Between an aluminium piston and its 84 mm anodised bore, something must keep metal from touching metal over a 22 mm stroke. The piston offers a seat 82 mm in diameter and 2 mm wide, with a groove 0.8 mm wide and 0.5 mm deep round its middle; the seat is open on the lower side, and on the upper side an X-ring under 8 bar leans on the part. It works from -10 to +90 °C in lightly greased air, must go on over the piston's edge, and 600 are used a year.

Acetal slides well on an anodic coat and can be turned thin, so the ring is turned and parted from tube. It measures 83.9 mm outside, 0.95 mm thick and 1.8 mm wide.

The seat has no lower shoulder, so a rib inside, 0.7 mm wide and 0.4 mm high, snaps into the groove and keeps the ring in place.

A slit lets it open over the piston, and gives it room to grow. From 20 to 90 °C acetal outgrows aluminium by about 87 millionths a degree: π × 83 × 0.000087 × 70 = 1.6 mm round the ring. The cut is 0.8 mm wide and lies at 30° to the ring's plane, which opens 0.8 / sin 30° = 1.6 mm along the circumference.

Cut square, that gap would leave the X-ring unsupported. The scarf runs 3.1 mm along the ring, so there is always some acetal behind the seal.

The part in CadQuery (millimetres):

```python
"""Guide ring. . A slit band on the piston's lower land, kept there by a rib; its middle lies on z = 0."""

import cadquery as cq

BORE_D = 84
RING_SEAT_D = 82
RING_PLAY = 0.1
RING_W = 1.8
RING_SLIT, RING_SCARF = 0.8, 30  # room to grow at 90 C; scarfed, because the ring backs the seal
RIB_W = 0.7
RIB_H = 0.4

seat_r = RING_SEAT_D / 2
outer_r = (BORE_D - RING_PLAY) / 2

slit = (
    cq.Workplane("XY")
    .box(BORE_D, 5 * RING_W, RING_SLIT, centered=(False, True, True))
    .rotate((0, 0, 0), (1, 0, 0), -RING_SCARF)
)

ring = (
    cq.Workplane("XZ")
    .polyline([
        (outer_r, -RING_W / 2),
        (outer_r, RING_W / 2),
        (seat_r, RING_W / 2),
        (seat_r, RIB_W / 2),
        (seat_r - RIB_H, RIB_W / 2),
        (seat_r - RIB_H, -RIB_W / 2),
        (seat_r, -RIB_W / 2),
        (seat_r, -RING_W / 2),
    ])
    .close()
    .revolve(360, (0, 0, 0), (0, 1, 0))
    .cut(slit)
)

result = ring
```
